To keep a robot's tool level, a rod joins a bell crank at the elbow to the wrist. Their pins are 1,300 mm apart and parallel.

Both pins are 50 mm thick and stand on lever faces that lie in one plane. A head on each pin clamps what sits on it, 73 mm from that face. Round the pin's foot lies a loose collar, 70 mm across and 16 long, with 1 mm of shims on top. The forearm runs alongside, and leaves about 120 mm of width from the lever faces. The rod swings slowly at both ends through wide angles, with up to 4.5 kN of pull, and any play or stretch tilts the sack. It rides on the arm, so keep it light.

Cement dust and washing are normal, and greasing happens perhaps twice a year. We build 150 annually.

4.5 kN is little for a rod of this length; weight and freedom from play matter more. I choose A356, sand cast, with eyes and shank in one.

Each eye is 80 mm wide and 134 mm across, and stands 5 mm off its lever. It holds a pair of 50 x 90 mm taper roller bearings, which can be shimmed free of play. A lip seal closes the lever's side and an end cover the other. Two M6 holes in the rim serve a grease nipple and a relief valve.

The shank is 44 mm thick and narrows from 72 mm deep near the eyes to 54 in the middle. Three panels, 8 mm deep on both sides, leave about 1,900 mm² at the weakest place: 2.4 MPa, and a stretch of 0.04 mm over the whole length.

Everything drafts both ways from the middle plane, so a plain two-part mould makes it, the eyes' holes included.

The part in FreeCAD (millimetres):

```python
"""Front rod. The origin is in the middle of the upper eye, on the bell crank's pin and 45 mm from the lever's face; x runs to the wrist's pin, and z away from the levers."""

import math
import FreeCAD as App
import Part
from FreeCAD import Vector


def polar(length, angle, origin=(0, 0)):
    return (origin[0] + length * math.cos(math.radians(angle)), origin[1] + length * math.sin(math.radians(angle)))


DRAFT = 2  # degrees, on the faces of castings that leave the sand with the pattern
STOCK = 4  # on cast faces that are machined
LEAD_IN = 1
PRESS = 0.04
FOREARM = 1300
EYE_R, EYE_W = 67, 80
LINK_BEARING = (50, 90, 21.75, 17, 20, 9.4, 20, 15.996, 14.12, -127.99, 143.474)  # 30210
LINK_SEAL = (70, 90, 10)
END_COVER = (100, 10)
SEAL_GAP = 2


def eye_seats(spot):
    """The room of both faces and bores of an eye that takes an end cover on its upper side.
    The bore between the bearings is finished from the first side, and locates the second."""
    deep, shoulder, out = LINK_SEAL[2] + SEAL_GAP + LINK_BEARING[2], LINK_BEARING[1] - 12, []
    bearing_seat = (LINK_BEARING[1] - PRESS, deep)
    for side, steps in ((1, [END_COVER, bearing_seat, (shoulder, EYE_W - deep + 1)]), (-1, [bearing_seat])):
        facing_r = (LINK_BEARING[1] + 58) / 2
        profile, top = [(0, STOCK + 1), (facing_r, STOCK + 1), (facing_r, 0)], 0
        for d, depth in steps:
            profile += [(d / 2 + LEAD_IN, -top), (d / 2, -top - LEAD_IN), (d / 2, -depth)]
            top = depth
        profile.append((0, -top))
        out.append(turned([(r, side * (EYE_W / 2 + z)) for r, z in profile], spot))
    return out


def nipple_holes(spot):
    """Two grease ways from the rim of the eye to the room between its bearings: for a nipple, and for a relief valve."""
    x, y = spot
    depth = EYE_R - LINK_BEARING[1] / 2 + 7
    return [Part.makeCylinder(3, depth + 2, Vector(x, y + side * (EYE_R + 1), 0), Vector(0, -side, 0)) for side in (-1, 1)]


ROD_ENDS = [(0, 0), (FOREARM, 0)]
ROD = (27, 36, 22)  # half depth in the middle and near the eyes, half width
ROD_SHOULDER = (92, 92, 31)  # squared, under the upper eye: reach, depth, half width
ROD_PANELS, ROD_PANEL_W = [(385, 630), (680, 925), (975, 1190)], 26


def oblong(w, h, r, centre=(0, 0)):
    return [(centre[0] + i * (w / 2 - r), centre[1] + j * (h / 2 - r), r) for i, j in ((-1, -1), (1, -1), (1, 1), (-1, 1))]


def slab(circles, start, end, edge):
    """An outline raised from z = start to z = end; it narrows by the draft, and its far edge is rounded.
    The outline runs anticlockwise round circles (x, y, r); a negative r is a hollow."""
    way, height, lean = math.copysign(1, end - start), abs(end - start), math.radians(DRAFT)

    # the wall's section, as (inset, height): a leaning line, then the rounding
    line_end = height - edge + edge * math.sin(lean)
    inset = line_end * math.tan(lean) + edge * math.cos(lean)
    middle = polar(edge, 135 - DRAFT / 2, (inset, height - edge))
    section = [(0, 0), (line_end * math.tan(lean), line_end), middle, (inset, height)]

    def wall(x, y, r, angle):
        a, b, c, d = [Vector(*polar(r - s, angle, (x, y)), start + way * z) for s, z in section]
        return Part.Wire([Part.LineSegment(a, b).toShape(), Part.Arc(b, c, d).toShape()])

    ways = []
    for (x0, y0, r0), (x1, y1, r1) in zip(circles, circles[1:] + circles[:1]):
        ways.append(math.degrees(math.atan2(y1 - y0, x1 - x0) - math.acos((r0 - r1) / math.hypot(x1 - x0, y1 - y0))))
    sides = []
    for k, (x, y, r) in enumerate(circles):
        arrive, leave, (x1, y1, r1) = ways[k - 1], ways[k], circles[(k + 1) % len(circles)]
        turn = (leave - arrive) % 360 if r > 0 else (arrive - leave) % 360
        sides += wall(x, y, r, arrive).revolve(Vector(x, y, 0), Vector(0, 0, math.copysign(1, r)), turn).Faces
        run = Vector(*polar(r1, leave, (x1, y1)), 0) - Vector(*polar(r, leave, (x, y)), 0)
        sides += wall(x, y, r, leave).extrude(run).Faces

    flats = []
    for z in (start, end):
        rim = [e for f in sides for e in f.Edges if all(abs(v.Z - z) < 1e-6 for v in e.Vertexes)]
        flats.append(Part.Face(Part.Wire(Part.sortEdges(rim)[0])))
    skin = Part.Compound(sides + flats)
    skin.sewShape()
    return Part.makeSolid(skin.Shells[0])


def parted(circles, low, high, edge, parting=0):
    """An outline drafted both ways from the parting."""
    return slab(circles, parting, high, edge).fuse(slab(circles, parting, low, edge)).removeSplitter()


def turned(profile, spot):
    """A solid of revolution about the upright axis at a spot, from corners (r, z)."""
    x, y = spot
    points = [Vector(x + r, y, z) for r, z in profile]
    face = Part.Face(Part.makePolygon(points + points[:1]))
    return face.revolve(Vector(x, y, 0), Vector(0, 0, 1), 360)


def cast_eye(spot):
    """A cast eye, drafted both ways from the parting."""
    height = EYE_W / 2 + STOCK
    halves = []
    for way in (1, -1):
        cone = Part.makeCone(EYE_R, EYE_R - height * math.tan(math.radians(DRAFT)), height, Vector(*spot, 0), Vector(0, 0, way))
        rim = [e for e in cone.Edges if abs(e.CenterOfMass.z - way * height) < 1e-3]
        halves.append(cone.makeFillet(6, rim))
    return halves[0].fuse(halves[1]).removeSplitter()


def front_rod_casting():
    waist, neck, half = ROD
    flank = [(170, -neck - 300, -300), (FOREARM / 2, -waist - 4000, -4000), (FOREARM - 170, -neck - 300, -300)]
    outline = [(0, 0, EYE_R - 12), *flank, (FOREARM, 0, EYE_R - 12), *[(x, -y, r) for x, y, r in flank[::-1]]]
    part = parted(outline, -half, half, 8)
    for start, end in ROD_PANELS:
        panel = [(start + ROD_PANEL_W / 2, 0, ROD_PANEL_W / 2), (end - ROD_PANEL_W / 2, 0, ROD_PANEL_W / 2)]
        for side in (1, -1):
            part = part.cut(slab(panel, side * (half + 1), side * (half - 8), 5))
    reach, depth, side = ROD_SHOULDER
    part = part.fuse(parted(oblong(reach, depth, 6, (reach / 2, 0)), -side, side, 4))
    for spot in ROD_ENDS:
        part = part.fuse(cast_eye(spot))
    return part.removeSplitter()


rod = front_rod_casting()
for spot in ROD_ENDS:
    for tool in eye_seats(spot) + nipple_holes(spot):
        rod = rod.cut(tool)

result = rod.removeSplitter()
Part.show(result)
```
